Design the drive-end shield of a 6.7 kg servo motor. It bolts the motor to the machine and carries the main bearing. The datum is the mounting face; sizes run toward the motor.

- Machine side: spigot 80 mm, +0.012/−0.009, 3 mm long; four M6 screws on a 100 mm circle at 45°, put in from behind on 12 mm washers.
- Shaft seal 28 mm across, 7 mm wide, from 4 mm.
- Ball bearing 40 mm across, 12 mm wide, from 12.5 mm. A steel ring, 58 mm across with four M3 threads on a 49 mm circle, clamps it from behind.
- Housing: 92 mm square, corners recessed 16 mm; face at 25 mm, bore 82 × 5.5 mm, widened at its mouth to 84.3 × 2 mm for a 1.5 mm O-ring that seals on the shield's register.
- Four M5 tie screws from the rear at (±40, ±24) mm, tips at 2 mm.
- Bearing load 377 N radially, 150 N axially; torque 12 Nm.
- Coolant mist outside, IP64; about 100 °C.
- 5,000 a year.

The shield needs bosses, pockets and ribs in one piece, and 5,000 a year pays for a die, so it is cast in A380. Register and bearing seat are turned in one chucking so that they share an axis.

The flange is 8 mm thick. Spot faces 12.5 mm across cut slightly into the body's corners, because a 12 mm washer wouldn't lie flat there otherwise.

The bearing hub ends at 24.35 mm, 0.15 mm short of the bearing's rear face, so the steel ring presses on the bearing and not on the hub. Four ribs tie the hub to the corners; a 58.2 mm pilot turned in them centres the ring. Its screws come from the front through pockets that leave a flat seat for sealing washers.

The tie screws' bosses start at 10.5 mm, which gives 8.5 mm of thread, 1.7 diameters. The lobes around them are cored out to walls of about 2 mm, and 1.4 mm at the rear rim where the spot faces cut in.

The part in build123d (millimetres):

```python
"""Front shield."""

import math
from functools import cache
from build123d import *

WIDTH = 92
FLAT_W, FLAT_R, RECESS_R = 60, 2.5, 3.5
FRONT_L = 25
DRAFT, RIB_DRAFT, CORE_DRAFT, CAST_R = 0.8, 3, 1.8, 0.6
STOCK, LEAD_IN = 0.5, 0.5
REGISTER_D, REGISTER_L, REGISTER_PLAY = 82, 5, 0.04
CAVITY_D = 78.6
GLAND_DEEP = 1.15
LOBE_INSIDE = REGISTER_D / 2 + GLAND_DEEP + 0.2
TIE_AT = (40, 24)
TIE_THREAD = 5
TIE_BOSS_D, TIE_BOSS_X = 11.4, 10.5
LOBE_WALL = 2
LOBE_R = 1.9
LOBE_RIB = 2
FLANGE_W, FLANGE_T, FLANGE_CORNER_D, FLANGE_BLEND = WIDTH - 0.1, 8, 122, 2.5
SPIGOT_D, SPIGOT_L = 80, 3
BOLT_CIRCLE, BOLT_HOLE_D = 100, 7
BOLT_SEAT_D, BOLT_SEAT_X = 12.5, FLANGE_T - 0.3  # spot faces for M6 screws ISO 4762 on washers ISO 7089
DISH_D, DISH_FLOOR_D, DISH_X = 70, 66, 4
SEAL_D = 28
SEAL_W = 7
SEAL_LIP_D = 25.5
FRONT_BEARING = (17, 40, 12, 24.4)  # 6203: bore, outside, width, inner ring
FRONT_BEARING_X = 12.5
KEEPER_X = FRONT_BEARING_X + FRONT_BEARING[2]
HUB_FACE_X = KEEPER_X - 0.15  # even the narrowest outer ring stands proud, so that the keeper clamps it
KEEPER_D = 58
KEEPER_BORE = 34
KEEPER_PILOT_D, KEEPER_PILOT_X = KEEPER_D + 0.2, KEEPER_X + 2  # turned in the four ribs
KEEPER_CIRCLE, KEEPER_POCKET_D = 49, 6.3
KEEPER_HOLE_D = 3.4
KEEPER_SEAT_X = 8
FRONT_WALL_X, FRONT_HUB_D, FRONT_RIB_W = 7, 46, 3.4


def four(u, v):
    """A place mirrored into all four quarters."""
    return [(u, v), (-u, v), (-u, -v), (u, -v)]


def outline(*corners, plane=Plane.XY):
    """A polygon through corners (u, v) or (u, v, radius)."""
    with BuildSketch(plane) as sketch:
        Polygon(*[c[:2] for c in corners], align=None)
        for u, v, radius in (c for c in corners if len(c) == 3):
            fillet(sketch.vertices().sort_by_distance((u, v, 0))[0], radius)
    return sketch.sketch


def half(*corners):
    """Half the section of a round piece: corners (radius, z)."""
    return outline(*corners, plane=Plane.XZ)


def ring_section(bore, outside, z0, z1, edge=0):
    a, b = bore / 2, outside / 2
    if not edge:
        return half((a, z0), (b, z0), (b, z1), (a, z1))
    return half((a, z0 + edge), (a + edge, z0), (b - edge, z0), (b, z0 + edge), (b, z1 - edge), (b - edge, z1), (a + edge, z1), (a, z1 - edge))


def slope(length, angle=CORE_DRAFT):
    return abs(length) * math.tan(math.radians(angle))


def drafted(d, z0, z1, angle=CORE_DRAFT):
    """A boss or core pin, d across at z0 and narrowing toward z1."""
    with BuildPart() as part:
        revolve(half((0, z0), (d / 2, z0), (d / 2 - slope(z1 - z0, angle), z1), (0, z1)), Axis.Z)
    return part.part


def body_corners(inset=0):
    """The cross-shaped outline that shield and housing share."""
    a, b = WIDTH / 2 - inset, FLAT_W / 2 - inset
    corners = [(a, b, FLAT_R), (b, b, RECESS_R), (b, a, FLAT_R)]
    for _ in range(3):
        corners += [(-v, u, r) for u, v, r in corners[-3:]]
    return corners


def lobe_cores(z0, z1, inside, turns, inset=0):
    """Cores that hollow the two lobes of each side that faces one of turns, outside the radius inside, from their mouths at z0 to z1."""
    out, across = WIDTH / 2 - LOBE_WALL - inset, FLAT_W / 2 - LOBE_WALL - inset
    with BuildSketch(Plane.XY.offset(z0)) as mouth:
        Rectangle(out, across, align=Align.MIN)
        Circle(inside, mode=Mode.SUBTRACT)
        Rectangle(WIDTH, LOBE_RIB, align=Align.MIN, mode=Mode.SUBTRACT)
        offset(amount=-LOBE_R)
        offset(amount=LOBE_R)
    with BuildPart() as core:
        extrude(mouth.sketch.face() if z1 > z0 else -mouth.sketch.face(), abs(z1 - z0), taper=CORE_DRAFT)
        fillet(core.edges().group_by(Axis.Z)[-1 if z1 > z0 else 0], CAST_R)
        mirror(about=Plane.XZ)
    return [Rot(0, 0, turn) * core.part for turn in turns]


def cast_spigot(d, face, end):
    """A spigot as cast: stock, draft and a radius at its root."""
    r, stock = d / 2 + STOCK, math.copysign(STOCK, end - face)
    return half((0, face), (r + 1.2, face), (r + 1.2, face + stock), (r, face + stock, 0.8), (r - slope(end - face), end + stock), (0, end + stock))


def spigot_path(d, face, end):
    """A turned spigot, from its lead-in to the joint face."""
    return [(d / 2 - LEAD_IN, end), (d / 2, end - math.copysign(LEAD_IN, end - face)), (d / 2, face)]


def spigot_cut(d, face, end):
    """What turning takes off a cast joint face and its spigot."""
    inside, beyond = d / 2 - 8, end + math.copysign(1, end - face)
    return half(*spigot_path(d, face, end), (WIDTH, face), (WIDTH, beyond), (inside, beyond), (inside, end))


@cache
def front_casting():
    top, hub_top, over = FRONT_L + REGISTER_L + STOCK, HUB_FACE_X + STOCK, KEEPER_PILOT_X + 1.5
    cavity, hub, seat = CAVITY_D / 2, FRONT_HUB_D / 2, FRONT_BEARING[1] / 2 - 0.3
    with BuildPart() as part:
        extrude(outline(*body_corners(), plane=Plane.XY.offset(-STOCK)), FRONT_L + 2 * STOCK, taper=DRAFT)
        revolve(ring_section(0, 2 * WIDTH, -STOCK, FLANGE_T), Axis.Z)
        fillet(part.faces().filter_by(Plane.XY).sort_by(Axis.Z)[1].inner_wires()[0].edges(), FLANGE_BLEND)
        with BuildSketch(Plane.XY.offset(-STOCK)) as flange:
            Rectangle(FLANGE_W, FLANGE_W)
            Circle(FLANGE_CORNER_D / 2, mode=Mode.INTERSECT)
            fillet(flange.vertices(), 4)
        extrude(amount=FRONT_L + 2 * STOCK, taper=DRAFT, mode=Mode.INTERSECT)
        revolve(cast_spigot(SPIGOT_D, 0, -SPIGOT_L), Axis.Z)
        revolve(cast_spigot(REGISTER_D, FRONT_L, FRONT_L + REGISTER_L), Axis.Z)
        # Dish in the spigot, and the room round the bearing hub
        revolve(half((0, -SPIGOT_L - 1), (DISH_D / 2, -SPIGOT_L - 1), (DISH_FLOOR_D / 2, DISH_X, 2), (0, DISH_X)), Axis.Z, mode=Mode.SUBTRACT)
        revolve(half((0, top), (cavity, top), (cavity - slope(top - DISH_X), DISH_X, 0.8), (DISH_D / 2 + 1, DISH_X, 0.8), (DISH_FLOOR_D / 2, FRONT_WALL_X, 2),
                     (hub + slope(hub_top - FRONT_WALL_X), FRONT_WALL_X, 1.5), (hub - slope(over - hub_top), over), (0, over)), Axis.Z, mode=Mode.SUBTRACT)
        # Bosses of the keeper screws, and ribs toward the corners
        with PolarLocations(KEEPER_CIRCLE / 2, 4):
            add(drafted(9, FRONT_WALL_X - 1, over))
        fillet([e for e in part.edges(Select.NEW) if e.center().Z < HUB_FACE_X], CAST_R)
        with BuildSketch(Plane.XY.offset(DISH_X)):
            with PolarLocations((hub + cavity) / 2, 4, 45):
                Rectangle(cavity - hub + 3, FRONT_RIB_W)
        extrude(amount=KEEPER_PILOT_X - DISH_X, taper=CORE_DRAFT)
        fillet(part.edges(Select.NEW), CAST_R)
        # Cored seats and holes
        add(drafted(KEEPER_PILOT_D - STOCK, top, hub_top, RIB_DRAFT), mode=Mode.SUBTRACT)
        revolve(half((0, hub_top), (seat, hub_top), (seat - slope(FRONT_BEARING[2]), FRONT_BEARING_X + STOCK, 1), (0, FRONT_BEARING_X + STOCK)), Axis.Z, mode=Mode.SUBTRACT)
        add(drafted(SEAL_D - 0.8, DISH_X, DISH_X + SEAL_W - STOCK, 4), mode=Mode.SUBTRACT)
        add(drafted(SEAL_LIP_D - 0.2, DISH_X, FRONT_BEARING_X + STOCK, 4), mode=Mode.SUBTRACT)
        add(lobe_cores(FRONT_L + STOCK, DISH_X - 1, LOBE_INSIDE, (90, 270), 0.3), mode=Mode.SUBTRACT)
        add(lobe_cores(FRONT_L + STOCK, FRONT_WALL_X - 1, LOBE_INSIDE, (0, 180), 0.3), mode=Mode.SUBTRACT)
        # Bosses in the side lobes carry the threads of the tie screws
        with Locations(*four(*TIE_AT)):
            add(drafted(TIE_BOSS_D, FRONT_WALL_X - 1.5, TIE_BOSS_X, 18))
            add(drafted(3.9, -STOCK, TIE_BOSS_X), mode=Mode.SUBTRACT)
        with PolarLocations(BOLT_CIRCLE / 2, 4, 45):
            add(drafted(BOLT_HOLE_D - 0.6, -STOCK, FLANGE_T, RIB_DRAFT), mode=Mode.SUBTRACT)
    return part.part


SEAL_SEAT = [(SEAL_D / 2 + LEAD_IN, DISH_X), (SEAL_D / 2, DISH_X + LEAD_IN), (SEAL_D / 2, DISH_X + SEAL_W), (SEAL_LIP_D / 2, DISH_X + SEAL_W)]
KEEPER_PILOT = [(KEEPER_PILOT_D / 2 + LEAD_IN, KEEPER_PILOT_X), (KEEPER_PILOT_D / 2, KEEPER_PILOT_X - LEAD_IN), (KEEPER_PILOT_D / 2, HUB_FACE_X)]
FRONT_SEAT = [(FRONT_BEARING[1] / 2 + LEAD_IN, HUB_FACE_X), (FRONT_BEARING[1] / 2, HUB_FACE_X - LEAD_IN), (FRONT_BEARING[1] / 2, FRONT_BEARING_X),
              (KEEPER_BORE / 2, FRONT_BEARING_X), (KEEPER_BORE / 2, FRONT_BEARING_X - 0.5), (SEAL_LIP_D / 2, FRONT_BEARING_X - 0.5)]

with BuildPart() as part:
    add(front_casting())
    revolve(spigot_cut(SPIGOT_D, 0, -SPIGOT_L), Axis.Z, mode=Mode.SUBTRACT)
    revolve(spigot_cut(REGISTER_D - REGISTER_PLAY, FRONT_L, FRONT_L + REGISTER_L), Axis.Z, mode=Mode.SUBTRACT)
    revolve(half((0, DISH_X), *SEAL_SEAT, *FRONT_SEAT[::-1], *KEEPER_PILOT[::-1], (0, KEEPER_PILOT_X)), Axis.Z, mode=Mode.SUBTRACT)
    with BuildSketch(Plane.XY.offset(BOLT_SEAT_X)):
        with PolarLocations(BOLT_CIRCLE / 2, 4, 45):
            Circle(BOLT_SEAT_D / 2)
    extrude(amount=FRONT_L, mode=Mode.SUBTRACT)
    with BuildSketch():
        with PolarLocations(BOLT_CIRCLE / 2, 4, 45):
            Circle(BOLT_HOLE_D / 2)
        with Locations(*four(*TIE_AT)):
            Circle(TIE_THREAD / 2)
        with PolarLocations(KEEPER_CIRCLE / 2, 4):
            Circle(KEEPER_HOLE_D / 2)
    extrude(amount=KEEPER_X, mode=Mode.SUBTRACT)
    with BuildSketch():
        with PolarLocations(KEEPER_CIRCLE / 2, 4):
            Circle(KEEPER_POCKET_D / 2)
    extrude(amount=KEEPER_SEAT_X, mode=Mode.SUBTRACT)

result = part.part
```
